- First gear of a toy robot's drive, on the motor's shaft.
- Datum: the motor's front face, on the shaft's axis.
- Shaft: 2 mm, knurled at the end, 9.4 mm long; a bearing boss covers its first 1.7 mm.
- It drives an acetal wheel of 25 teeth: module 0.5, 20° pressure angle, profile shift −0.35, 2 mm wide, lying 3.6 to 5.6 mm from the datum, 8.25 mm off the axis.
- Reduction wanted in this stage: a little over 3:1.
- 5,600 rpm unloaded, 1.2 mN m stalled, reversing often; greased once.
- Needed: two a robot, 300,000 a year.

The distance fixes the tooth count: 2 × 8.25 / 0.5 = 33 teeth in all, less 25, leaves 8, and 25 / 8 = 3.1.

Eight plain teeth would be undercut, and their root would leave only 0.4 mm of wall over the shaft. A profile shift of +0.35 answers the wheel's −0.35, so the distance stays right; it thickens the teeth and leaves nearly 0.6 mm over the bore.

Stalled, a tooth carries 1.2 / 2 = 0.6 N. Acetal bears that easily, runs quietly and needs little grease. At 300,000 a year it is injection moulded, fed at the root of a tooth, where the gate's mark doesn't touch the wheel.

The bore is 1.95 mm, so the knurl bites as the pinion is pressed on and no key is needed. The pinion is 3.6 mm long against a 2 mm wheel, which gives 0.8 mm at each end for errors in pressing.

The model, in CadQuery:

```python
"""Motor pinion. z = 0 is its end toward the motor, 2.8 mm from the motor's front face."""

import math
import cadquery as cq


def polar(radius, degrees):
    return radius * math.cos(math.radians(degrees)), radius * math.sin(math.radians(degrees))


MODULE, PRESSURE_ANGLE, SHIFT, BACKLASH = 0.5, 20, 0.35, 0.08
MOTOR_TEETH = 8
PINION_W = 3
SHAFT_D = 2
SHAFT_TIGHT = 0.05  # the bore is this much smaller than the shaft; the knurl bites deeper


def bore(d, low, high, lead):
    """A through hole with a lead-in at both ends."""
    r = d / 2
    return (
        cq.Workplane("XZ")
        .polyline([(0, low), (r + lead, low), (r, low + lead), (r, high - lead), (r + lead, high), (0, high)])
        .close()
        .revolve(360, (0, 0), (0, 1))
    )


def gear_outline(teeth, shift, first):
    """Involute teeth; first: the angle of one."""
    pitch, alpha = MODULE * teeth / 2, math.radians(PRESSURE_ANGLE)
    base, root, tip = pitch * math.cos(alpha), pitch + MODULE * (shift - 1.25), pitch + MODULE * (shift + (0.9 if shift > 0 else 1))
    thick = MODULE * (math.pi / 2 + 2 * shift * math.tan(alpha)) - BACKLASH / 2

    def half(r):
        a = math.acos(min(base / r, 1))
        return math.degrees(thick / (2 * pitch) + math.tan(alpha) - alpha - math.tan(a) + a)

    start = max(root, base + 0.04)
    flank = start, (start + tip) / 2, tip
    outline = cq.Workplane("XY")
    for k in range(teeth):
        at = first + k * 360 / teeth
        up, down = ([polar(r, at + s * half(r)) for r in flank] for s in (-1, 1))
        foot, heel = (polar(root, a) for a in (at - half(start), at + half(start)))
        outline = outline.lineTo(*foot) if k else outline.moveTo(*foot)
        outline = (
            outline.lineTo(*up[0])
            .threePointArc(up[1], up[2])
            .lineTo(*down[2])
            .threePointArc(down[1], down[0])
            .lineTo(*heel)
        )
    return outline.close()


pinion = (
    gear_outline(MOTOR_TEETH, SHIFT, -90)
    .extrude(PINION_W + 0.6)
    .cut(bore(SHAFT_D - SHAFT_TIGHT, 0, PINION_W + 0.6, 0.15))
)

result = pinion
```
